- Case of the brushless pan drive of a camera gimbal.
- Datum: mounting face, z toward the output.
- Mounts by four M3 screws from behind on a 55 mm circle, which reach 6 mm in.
- Motor core: 49.96 mm in diameter, from z = 20 to 38, its windings 2 mm longer at each end. It is bonded in, and gives heat at 2.8 A continuous.
- Rear bearing 17 × 30 × 7 at z = 9 to 16, fitted from behind; up to 2.4 kN sideways in a bad landing.
- A front cover with the other bearing enters the bore by a 49.96 mm spigot, and seats at z = 49.5 under four M2.5 screws on the same 55 mm circle.
- Behind the bearing: a 49 mm circuit board, with M2.5 screws at 19 mm and wires at 20 mm from the axis.
- Room: 66 mm across. Dry air.
- 60 a year.

Both bearings and the motor must share one axis, so the housing is turned and bored from a 6061 slug in two chuckings.

The bore is 50 mm for core and cover alike. A narrow step at z = 20 locates the core. Behind it an 8 mm web holds the rear bearing; 2.4 kN on a 30 × 7 mm seat is 11 MPa. The web also takes the board's two screws, and has two 6.5 mm holes for wires.

Outside it is 60 mm across, so the M3 and M2.5 threads fit in the 5 mm wall. Four grooves, 5 mm wide and 3 deep, lie between the two sets of threads. They add about 40% to the outer surface for cooling, and leave 2 mm of wall round the motor. They start at z = 12, beyond the ends of the M3 holes, and finish at z = 38, short of the M2.5 ones.

The model, in OpenSCAD:

```openscad
// Drive housing.

$fn = 96;

TIGHT = 0.005;  // a bearing seat is this much tight on the radius; each ring lies against a shoulder
DRIVE_D = 60;
DRIVE_PCD = 55;
RIM_Z = -8.5;
PAN_L = 58;
FIN_START = 12;
FIN_PITCH = 7;
FIN_GROOVE = [5, 3];
// inside of the drives
DRIVE_BORE = 50;
CORE_Z = [20, 38];
WALL_Z = [9, 17];
REAR_BEARING = [17, 30, 7];
DRIVER_SCREW = 19;
LEAD_R = 20;
PITCH = [[2.5, 0.45], [3, 0.5], [4, 0.7], [5, 0.8], [6, 1]];
BOTH = [1, -1];
eps = 0.01;

module circle_of(diameter, count = 4, start = 45) {
    for (k = [0 : count - 1])
        rotate([0, 0, start + 360 * k / count])
            translate([diameter / 2, 0, 0])
                children();
}

// Revolves a half section (radius, z) about Z.
module turned(profile) {
    rotate_extrude($fn = 360)
        polygon(profile);
}

module drill(d, depth) {
    translate([0, 0, -eps])
        cylinder(d = d, h = depth + 2 * eps);
}

module tap(size, depth, blind = true) {
    pitch = lookup(size, PITCH);
    core = size - pitch;
    deep = depth + 2 * pitch;
    end = blind
        ? [[size / 2, depth], [core / 2, depth], [core / 2, deep], [0, deep + 0.3 * core]]
        : [[size / 2, depth + eps], [0, depth + eps]];
    rotate_extrude()
        polygon(concat([[0, -eps], [size / 2, -eps]], end));
}

function fin_grooves(length) = [FIN_START : FIN_PITCH : length - 24];

length = PAN_L;

r = DRIVE_D / 2;
room = DRIVE_BORE / 2;
seat = REAR_BEARING[1] / 2 - TIGHT;
rear = WALL_Z[0];
front = WALL_Z[1];
rim = length + RIM_Z;
wide = FIN_GROOVE[0];
deep = FIN_GROOVE[1];
ribs = [
    for (z = fin_grooves(length))
        each [[r, z], [r - deep, z], [r - deep, z + wide], [r, z + wide]]
];

difference() {
    turned(concat(
        [[room + 0.3, 0], [r - 0.4, 0], [r, 0.4]],
        ribs,
        [
            [r, rim - 0.4], [r - 0.4, rim], [room + 0.4, rim], [room, rim - 0.4],
            [room, CORE_Z[0]], [room - 1, CORE_Z[0]], [room - 1, front],
            [13.5, front], [13.5, rear + REAR_BEARING[2]], [seat, rear + REAR_BEARING[2]],
            [seat, rear + 0.3], [seat + 0.3, rear], [room, rear], [room, 0.3]
        ]
    ));

    circle_of(DRIVE_PCD)
        tap(3, 8);

    translate([0, 0, rim])
        mirror([0, 0, 1])
            circle_of(DRIVE_PCD)
                tap(2.5, 8);

    for (s = BOTH) {
        translate([0, s * DRIVER_SCREW, rear])
            tap(2.5, front - rear, blind = false);

        // for the motor leads, and to clear the supply's solder joints
        translate([s * LEAD_R, 0, rear])
            drill(6.5, front - rear);
    }
}
```
